The hollow iron neck of our welding robot has an opening in its left side, through which the foundry holds the core and we can reach in. Please design its cover.

Taking the opening's centre as datum, the hole is 56 mm wide and 52 high. Round it is a milled flat pad, 88.6 by 87.6 mm with corners of about 9 mm radius; the cover should not stand out beyond it. Four M5 holes, tapped 10 mm deep, lie on a rectangle 72 mm wide and 68 high.

The neck has another, open window, so this is no pressure or water seal. The cover sees spatter, grinding dust and the odd knock, and carries no load from the arm. It comes off rarely. One per robot, 1,000 a year.

A flat plate does the whole job, since the pad is milled and nothing loads the cover. I use 2 mm DC01 steel: it stands up to spatter and knocks, and M5 screws do not dish it.

The plate is 88 by 84 mm, which stays within the pad. It overlaps the opening by 16 mm on every side. The four 5.5 mm holes lie 8 mm from the edges, leaving 5.2 mm of metal outside each. The corners have 8 mm radius, concentric with the holes, so that margin stays even round each screw and no sharp corner is left for a sleeve or hand to catch.

Outline and holes are cut by laser in one pass, with no bending or tapping. The plate is then tumbled to take off the burr, so that it lies flat and holds paint at its edges.

The part in CadQuery (millimetres):

```python
"""Access plate. The opening's centre is at x = 90, y = 264, with y up; z = 0 is the outer face, and z = 2 lies on the pad."""

import cadquery as cq

CLEAR = {3: 3.4, 4: 4.5, 5: 5.5, 6: 6.6, 8: 9, 10: 11, 16: 18}

ACCESS_AT = (90, 264)
ACCESS_SIZE = (88, 84)
ACCESS_SHEET = 2
ACCESS_SCREWS = (72, 68)

result = (
    cq.Workplane("XY", origin=(*ACCESS_AT, 0))
    .rect(*ACCESS_SIZE)
    .extrude(ACCESS_SHEET)
    .edges("|Z")
    .fillet(8)
    .workplane(origin=(*ACCESS_AT, 0))
    .rarray(*ACCESS_SCREWS, 2, 2)
    .circle(CLEAR[5] / 2)
    .cutThruAll()
)
```
